A worm wheel must drive a 15 mm screw shaft but slip at 10 N m, and this hub carries the wheel and the parts that clamp it. From the wheel's mid-plane, the wheel (bore 25 H7) spans -6 to 6 mm; ahead of it come a sliding pressure plate 5.5 thick, driven by flats 22 across, a disc spring of 25.4 bore, 2.85 high as fitted, and a slotted nut M25 × 1.5, 7 thick. The inner rings of two taper roller bearings press on the hub at -11.5 and 22 and pass 5.7 kN through it; the shaft's 5 mm key stands 2 mm proud. The clamp force is 2.9 kN on friction faces out to 43 mm diameter, a 21 mm worm crosses 31.5 mm from the shaft's axis, and a fitter must be able to hold the hub with a 3 mm bar. It runs in grease; 400 are needed yearly.

One turned C45 piece does three jobs: friction flange, wheel seat and thrust sleeve. The flange is 43 across and 5 thick, and clears the worm by about 1.3 mm. A boss 0.5 high and 25 across bears on the bearing's inner ring, and the flange stands back from the rest of the bearing.

The barrel is 24.96 mm for the wheel's bore and carries the M25 × 1.5 thread from 12 to 22. The two flats start at 5, 1 mm inside the wheel, so the plate can always follow up to its face.

The keyway is broached 2.3 deep, a quarter turn from the flats, so that the thin places do not meet. At the threaded end about 226 mm² remains, and 5.7 kN makes 25 MPa there. A blind hole in the flange's rim, 3 across and 6 deep, takes the bar.

The part in build123d (millimetres):

```python
"""Clutch hub. Keyed to the screw and clamped between the two cones, so that the thrust passes the wheel by."""

from math import hypot
from build123d import *

UP = (Align.CENTER, Align.CENTER, Align.MIN)
CUT = Mode.SUBTRACT
LEAD_IN = 0.5  # chamfer of bores and spigots
SLIP = 0.04  # play of a pilot, off the shaft
COARSE = {3: 0.5, 4: 0.7, 5: 0.8, 6: 1, 8: 1.25, 12: 1.75}  # pitches
WHEEL_W = 12
HUB_D = 25
HUB_REAR = -11.5
HUB_FRONT = 22
HUB_BOSS = 0.5
HUB_FLATS, HUB_FLATS_Y, HUB_HOOK = 22, 5, 3  # the flats drive the plate; a bar in the hole holds the screw while its nuts are drawn up
FRICTION_D = 43
KEY_W = 5
KEY_HUB = 2.3
TAPER_D = 15
HOOK_DEPTH = 3


def broken(*corners):
    """A closed outline; a corner (a, b, c) is chamfered by c."""
    out = []
    for k, corner in enumerate(corners):
        if len(corner) == 2:
            out.append(corner)
            continue
        a, b, c = corner
        for other in (corners[k - 1], corners[(k + 1) % len(corners)]):
            far = hypot(other[0] - a, other[1] - b)
            out.append((a + (other[0] - a) * c / far, b + (other[1] - b) * c / far))
    return out


def half_section(outline):
    """The sketch of a turned piece from (diameter, z) corners, with their chamfers."""
    with BuildSketch(Plane.XZ, mode=Mode.PRIVATE) as sketch:
        Polygon(*radial(outline), align=None)
    return sketch.sketch


def radial(outline):
    return broken(*[(d / 2, *rest) for d, *rest in outline])


def drilled(d, depth, core=None):
    """A blind hole with the drill's point, downward from z = 0; a tapped one names its core."""
    core = core or d
    return [(0, 0), (d, 0), (d, -depth), *([(core, -depth)] if core != d else []), (0, -depth - 0.3 * core)]


def blind_hole(d, depth, tapped=False):
    with BuildPart(mode=Mode.PRIVATE) as hole:
        revolve(half_section(drilled(d, depth, d - COARSE[d] if tapped else d)), Axis.Z)
    return hole.part


def facing(point, way):
    """A place whose z axis looks out along way."""
    return Plane(origin=point, z_dir=way).location


HUB = [(TAPER_D, HUB_REAR, LEAD_IN), (HUB_D, HUB_REAR), (HUB_D, HUB_REAR + HUB_BOSS), (FRICTION_D, HUB_REAR + HUB_BOSS, 0.3), (FRICTION_D, -WHEEL_W / 2, 0.3),
       (HUB_D - SLIP, -WHEEL_W / 2), (HUB_D - SLIP, HUB_FRONT, 1), (TAPER_D, HUB_FRONT, LEAD_IN)]
HUB_HOOK_Y = (HUB_REAR + HUB_BOSS - WHEEL_W / 2) / 2

with BuildPart() as hub:
    revolve(half_section(HUB), Axis.Z)
    with Locations((0, 0, HUB_REAR)):
        Box(TAPER_D / 2 + KEY_HUB, KEY_W, HUB_FRONT - HUB_REAR, align=(Align.MIN, Align.CENTER, Align.MIN), mode=CUT)
    with Locations(*[(0, side * (HUB_FLATS + HUB_D) / 2, HUB_FLATS_Y) for side in (-1, 1)]):
        Box(HUB_D, HUB_D, HUB_FRONT, align=UP, mode=CUT)
    with Locations(facing((0, FRICTION_D / 2, HUB_HOOK_Y), (0, 1, 0))):
        add(blind_hole(HUB_HOOK, 2 * HOOK_DEPTH), mode=CUT)

result = hub.part
```
